- Top cover of a steel control box on an outdoor machine; it comes off for service.
- The box is 202 by 426 mm outside, with a 17 mm inward flange round its top.
- Datum: the box's centre. M5 threads in the flange at 90.5 mm each side, at -185, 0 and 185 mm along; two more on the centre line, 202.5 mm each way.
- Foam on the flange is squeezed to 2 mm, with metal spacers at the screws. A rubber sealing washer goes under each screw's head.
- A radio receiver sits inside at (52, -40). Its antenna is a sealed puck, 46 mm across, with an M12 stud and a short lead. It must have a clear view outside the steel.
- Rain and splashing, IP54; the box is not to be hosed down.
- 60 a year.

Sixty flat covers a year call for nothing more than laser-cut sheet. The lid is 1.52 mm DC01, cut to the box's full 202 by 426 mm with 2 mm corners and then powder-coated. It needs no turned-down rim, since the foam on the flange seals the edge, the rubber washers seal the screw holes, and the spacers stop the screws from dishing the sheet.

Eight 5.5 mm holes match the flange's threads.

A steel box shuts the radio in, so the puck goes on top through a 12.3 mm hole at (45, -40). That is almost over the receiver, which keeps the lead short, and the lid can be lifted aside without unplugging it at once. The puck's edge reaches 68 mm from the centre line, well clear of the screws and of the flange below, so the nut can be turned from inside. The puck brings its own seal.

The model, in CadQuery:

```python
"""Control lid."""

import cadquery as cq

GAUGE_16 = 1.52
CLEAR = {3: 3.4, 4: 4.5, 5: 5.5, 6: 6.6, 8: 9}
PANEL_PLAY = 0.3
BOX_D = 202
BOX_L = 426
BOX_SCREW_IN = 10.5
BOX_SIDE_SCREWS = [(s * (BOX_D / 2 - BOX_SCREW_IN), y) for s in (-1, 1) for y in (-185, 0, 185)]
BOX_LID_SCREWS = BOX_SIDE_SCREWS + [(0, s * (BOX_L / 2 - BOX_SCREW_IN)) for s in (-1, 1)]
ANTENNA_AT = (45, -40)
ANTENNA_THREAD = 12


def make_box_lid():
    return (
        cq.Workplane("XY")
        .rect(BOX_D, BOX_L)
        .extrude(GAUGE_16)
        .edges("|Z")
        .fillet(2)
        .workplane(origin=(0, 0, 0))
        .pushPoints(BOX_LID_SCREWS)
        .circle(CLEAR[5] / 2)
        .cutThruAll()
    )


plain = make_box_lid()
antenna_hole = (
    cq.Workplane("XY")
    .center(*ANTENNA_AT)
    .circle((ANTENNA_THREAD + PANEL_PLAY) / 2)
    .extrude(GAUGE_16)
)
lid = plain.cut(antenna_hole)

result = lid
```
